- Floor or roof of a drone's battery cage, beside the hub; one part must serve as both. 240 a year.
- Datum: the hub's centre, x outward, y across.
- Hub: two M3 screws at x 235, y ±28.
- Battery: 84 mm along x, 156 mm across, 1.9 kg, centred at x 318. It slides out along +x; its 40 x 18 mm plug passes the roof near x 257.
- Six posts, 7 mm across with M3 threads, join floor and roof at x 282 and 357, y ±84, and x 268, y ±34.
- A 5 mm pull pin at x 363, y 0 locks the battery in.
- A strap 28 mm wide wraps both frames at x 318.
- Arms with 40 mm tubes, each with a strap 1.2 mm thick wound on it, swing down in upright planes through the centre, 22.5° to each side of x.
- Load: three times the battery's weight on landing, 56 N, shared by two frames.
- Outdoors, wet.

The frame is a flat tray that reaches out from the hub, so I rout it from 3 mm phenolic laminate. It is symmetrical about x and the same either way up, which lets one part serve above and below on both sides.

The tray is 178 mm wide to take the posts outside the battery. Its corners have an 8 mm radius; with that, an arm's tube swings past with about 3.6 mm to spare, and the strap wound on it with 2.4 mm. An 84 mm wide tongue runs in to the hub's screws.

Five windows save mass; the innermost, 28 x 50 mm, also passes the battery's plug. They leave a solid band 30 mm wide at x 318, where the strap lies and the battery rests.

The weakest place is the tongue beside its window, where two strips of 17 mm remain. Half the load gives 28 N × 75 mm / 51 mm³ = 41 MPa, which this laminate bears. The pin's hole is 5.2 mm, so the pin draws easily by hand.

The model, in build123d:

```python
"""Cage frame."""

import math
from functools import cache
from build123d import *

CLEAR = {3: 3.4, 4: 4.5, 5: 5.5, 6: 6.6}
PLATE_T = 3
CAGE_X, CAGE_END, CAGE_W, CAGE_CORNER, TONGUE_X, TONGUE_W = 270, 368, 178, 8, 229, 84
CAGE_SCREW = (235, 28)
CAGE_POSTS = [(x, sy * y) for x, y in ((282, 84), (357, 84), (268, 34)) for sy in (-1, 1)]  # four guide the pack; two stop it
CAGE_WINDOWS = [(345, 0, 24, 148), (292, 0, 22, 74), (292, 62, 22, 20), (292, -62, 22, 20), (257, 0, 28, 50)]  # x, y, length, width
PACK_X = 318
CAGE_PIN_X = 363
CAGE_PIN_HOLE = 5.2


def near(sketch, points):
    """The sketch's corners that lie nearest the points."""
    return [min(sketch.vertices(), key=lambda v: math.dist((v.X, v.Y), p)) for p in points]


CAGE_HOLES = CAGE_POSTS + [(CAGE_SCREW[0], s * CAGE_SCREW[1]) for s in (-1, 1)]


@cache
def make_cage_frame():
    with BuildPart() as frame:
        with BuildSketch() as outline:
            with Locations((CAGE_X, 0)):
                RectangleRounded(CAGE_END - CAGE_X, CAGE_W, CAGE_CORNER, align=(Align.MIN, Align.CENTER))
            with Locations((TONGUE_X, 0)):
                RectangleRounded(PACK_X - TONGUE_X, TONGUE_W, CAGE_CORNER / 2, align=(Align.MIN, Align.CENTER))
            fillet(near(outline, [(CAGE_X, s * TONGUE_W / 2) for s in (-1, 1)]), CAGE_CORNER)
            for x, y, length, width in CAGE_WINDOWS:
                with Locations((x, y)):
                    RectangleRounded(length, width, 3, mode=Mode.SUBTRACT)
            with Locations(CAGE_HOLES):
                Circle(CLEAR[3] / 2, mode=Mode.SUBTRACT)
            with Locations((CAGE_PIN_X, 0)):
                Circle(CAGE_PIN_HOLE / 2, mode=Mode.SUBTRACT)
        extrude(amount=PLATE_T)
    return frame.part


result = make_cage_frame()
```
